- A drone is caught in flight by a 5 mm line on a long hook. This part shields one side of the hook's swivel joint, so that a slack line can't slip into it.
- Datum: the hook's pivot. y aft, z up, x sideways from the centre plane.
- It mounts on the flat outer face of the pivot's bracket, at x 13. M3 threads there at y -26, z -9 and y -16, z -8.
- The hook turns from level to 60 degrees down. Its swivel lies 30 mm from the pivot, and from there the rod, 12 mm wide at its root, swings 20 degrees to either side.
- Up to y 3, the body leaves 4.5 mm beside the bracket. Further aft it stays above z 12.
- The pivot's pin ends on the bracket's outer faces, in a head 9 mm across on one side and a clip 11 mm across on the other.
- It takes no share of the 2 kN catch, only the rub of a loose line.
- 120 a year, two per aircraft. Outdoors.

With the hook fully down, the swivel stands at y 15, z -26. The guide therefore slopes aft and down from its screws and covers that point.

It must not reach too far. At 20 degrees of swing, the rod's root touches the plane of the bracket's face about 48 mm from the pivot. The guide ends about 46 mm out, just short of that.

Since it carries none of the catch, a flat plate is enough: 2 mm 6061-T6, laser-cut. Two M3 button screws in 3.4 mm holes hold it. Plate and heads stand 3.7 mm off the bracket, inside the 4.5 mm of room.

The corners have radii of 3 to 5 mm and the edges are tumbled, so that a line rubbing past neither hangs up nor frays. The plate is flat and has no hand, so one part serves both sides.

CAD program (build123d, mm):

```python
"""Hook guide, drawn flat: x is aft, y is up and z is the thickness. The hook's pivot lies at x 1000, y 133."""

import math
from build123d import *

CUT = Mode.SUBTRACT
M3_CLEAR = 3.4
GUIDE_T, GUIDE_SCREWS, GUIDE_TIP = 2, ((974, 124), (984, 125)), (1027, 105)


def corner_arcs(corners, inset=0):
    """Start, middle and end of each corner (u, v, radius) of a polygon; inset moves them in, if it runs anticlockwise."""
    arcs = []
    for before, (u, v, r), after in zip(corners[-1:] + corners[:-1], corners, corners[1:] + corners[:1]):
        p = Vector(u, v)
        a, b = (p - Vector(before[:2])).normalized(), (Vector(after[:2]) - p).normalized()
        half = math.atan2(a.cross(b).Z, a.dot(b)) / 2
        normals = [Vector(-w.Y, w.X) for w in (a, (a + b).normalized(), b)]
        centre = p - a * r * math.tan(abs(half)) + normals[0] * math.copysign(r, half)
        arcs.append([centre + n * (inset - math.copysign(r, half)) for n in normals])
    return arcs


def outline(corners, inset=0):
    """The face inside a polygon with round corners."""
    arcs, edges = corner_arcs(corners, inset), []
    for arc, following in zip(arcs, arcs[1:] + arcs[:1]):
        if (arc[2] - arc[0]).length > 1e-6:
            edges.append(Edge.make_three_point_arc(*arc))
        edges.append(Edge.make_line(arc[2], following[0]))
    face = Face(Wire(edges))
    return face if face.normal_at().Z > 0 else -face


(y0, z0), (y1, z1), (y2, z2) = *GUIDE_SCREWS, GUIDE_TIP
with BuildPart() as guide:
    with BuildSketch():
        add(outline([(y0 - 6, z0 - 9, 4), (y2 + 3, z2 - 9, 5), (y2 + 9, z2 + 5, 5), (y1 + 2, z1 + 6, 4), (y0 - 6, z0 + 6, 3)]))
        with Locations(*GUIDE_SCREWS):
            Circle(M3_CLEAR / 2, mode=CUT)
    extrude(amount=GUIDE_T)

result = guide.part
```
